Needed 3,000 times a year, this is the body of a servo motor: it joins the front and rear shields, holds the stator against 7 N m and carries off the winding's 55 W. Counted from its front face, and with all angles counter-clockwise from the right as seen from the rear, a steel stator stack of 68.1 mm diameter sits from 24 to 99 mm, put in from the rear and clocked by a 3 mm pin at 95 mm and 220 degrees; the shields enter both ends with 6 mm registers for bores of 66.5 mm in front and 68.5 mm at the rear face, 126 mm back, and are held by M4 screws on a 76 mm circle at 60, 150, 240 and 330 degrees in front and on a 56.5 x 52 mm grid behind. Outside, four mounting bolts on a 100 mm circle at 45 degrees need room for 12 mm washers and for the bolts to be drawn back 25 mm.

The stack has to be gripped along its whole length, both to hold it and to take its heat. Extruded 6063-T6 conducts well and has no draft, so the wall keeps 3.5 mm at the flats all along the stack.

One chucking bores everything. The seat is 68 mm H6, which grips the 68.1 mm stack; at 150 °C it opens by about 0.2 mm and the stack drops in. The rear bore of 68.5 mm lets it pass, and the step down to 66.5 mm stops it at 24 mm. Both mouths have a slender lead-in for the shields' O-rings.

The outside is 75 mm square with its corners on a 94 mm circle. Those corners would foul the washers, which reach in to 44 mm radius, so I turn them to 84 mm over the first 27 mm and run out in a 25 degree cone. The screw holes are blind, so they open no way in for water. The pin's hole is reamed 0.02 mm under size, for a press fit.

The part in CadQuery (millimetres):

```python
"""Housing. z starts at the face that lies on the flange."""

from math import cos, radians, sin, tan
import cadquery as cq

FLANGE_T = 9
PITCH = {3: 0.5, 4: 0.7, 5: 0.8, 8: 1.25}
DRILL_POINT = 140
TIE_CIRCLE = 76
FRONT_TIE_TURN = 60
FRONT_BORE, REAR_BORE = 66.5, 68.5  # the housing's registers
BODY = 75
BODY_CORNER_D = 94
BODY_EDGE_R = 1.5
SEAM = 135
HOUSING_L = SEAM - FLANGE_T
NECK_END, NECK_ANGLE = 47, 25
NECK_D = 84  # clears the mounting bolts' washers
TIE_THREAD, TIE_DRILL, REAR_TIE_GRID = 11, 14, (56.5, 52)
DOWEL_D = 3
DOWEL_FIT = 0.02
DOWEL_AT = 104
STATOR_D = 68
SHEET = 0.5
SHEETS = 150
STACK_AT = 33
STACK = SHEET * SHEETS
SLOTS = 18
STATOR_TURN = 90
SLOT_PITCH = 360 / SLOTS
GUIDE_TURN = 6.5 * SLOT_PITCH
DOWEL_TURN = STATOR_TURN + GUIDE_TURN


def polar(r, angle):
    return r * cos(radians(angle)), r * sin(radians(angle))


def ring_of(circle, count, turn):
    return [polar(circle / 2, turn + k * 360 / count) for k in range(count)]


def corners_of(width, height):
    return [(i * width / 2, j * height / 2) for i, j in ((1, 1), (-1, 1), (-1, -1), (1, -1))]


FRONT_TIES = ring_of(TIE_CIRCLE, 4, FRONT_TIE_TURN)
REAR_TIES = corners_of(*REAR_TIE_GRID)


def slope(angle):
    return tan(radians(angle))


def revolved(*points):
    """A solid from a half section of (radius, z) points, revolved about z."""
    return cq.Workplane("XZ").polyline(points).close().revolve(360, (0, 0, 0), (0, 1, 0))


def tapped_hole(d, thread, drill):
    """The room of a blind tapped hole, from z = 0 downward."""
    core = (d - PITCH[d]) / 2
    return revolved((0, 0), (d / 2, 0), (d / 2, -thread), (core, -thread), (core, -drill), (0, -drill - core / slope(DRILL_POINT / 2)))


NECK_L = NECK_END - FLANGE_T - (BODY_CORNER_D - NECK_D) / 2 / slope(NECK_ANGLE)
SEAT_START = STACK_AT - FLANGE_T
SEAT_END = SEAT_START + STACK + 2
BORE_LEAD = (0.35, 1)  # 20 degree lead-in for the O-rings
HOUSING_BORE = [
    (REAR_BORE / 2 + BORE_LEAD[0], HOUSING_L), (REAR_BORE / 2, HOUSING_L - BORE_LEAD[1]), (REAR_BORE / 2, SEAT_END + 1),
    (STATOR_D / 2, SEAT_END), (STATOR_D / 2, SEAT_START), (FRONT_BORE / 2, SEAT_START),
    (FRONT_BORE / 2, BORE_LEAD[1]), (FRONT_BORE / 2 + BORE_LEAD[0], 0)]

# a square with its corners on a circle
housing = (
    cq.Workplane("XY")
    .rect(BODY, BODY)
    .extrude(HOUSING_L)
    .intersect(cq.Workplane("XY").circle(BODY_CORNER_D / 2).extrude(HOUSING_L))
    .edges("|Z")
    .fillet(BODY_EDGE_R)
)
housing = housing.cut(revolved((0, 0), (0, HOUSING_L), *HOUSING_BORE))

# the corners are turned away for the mounting bolts
clear = BODY_CORNER_D / 2 + 1
housing = housing.cut(
    revolved((NECK_D / 2, 0), (NECK_D / 2, NECK_L), (clear, NECK_END - FLANGE_T + 1 / slope(NECK_ANGLE)), (clear, 0))
)

hole = tapped_hole(4, TIE_THREAD, TIE_DRILL)
front_hole = hole.rotate((0, 0, 0), (1, 0, 0), 180)
for x, y in FRONT_TIES:
    housing = housing.cut(front_hole.translate((x, y, 0)))
for x, y in REAR_TIES:
    housing = housing.cut(hole.translate((x, y, HOUSING_L)))

# reamed hole for the stator's pin
dowel_plane = cq.Plane(origin=(0, 0, DOWEL_AT - FLANGE_T), xDir=(0, 0, -1), normal=(*polar(1, DOWEL_TURN), 0))
housing = housing.cut(cq.Workplane(dowel_plane).circle((DOWEL_D - DOWEL_FIT) / 2).extrude(clear))

result = housing
```
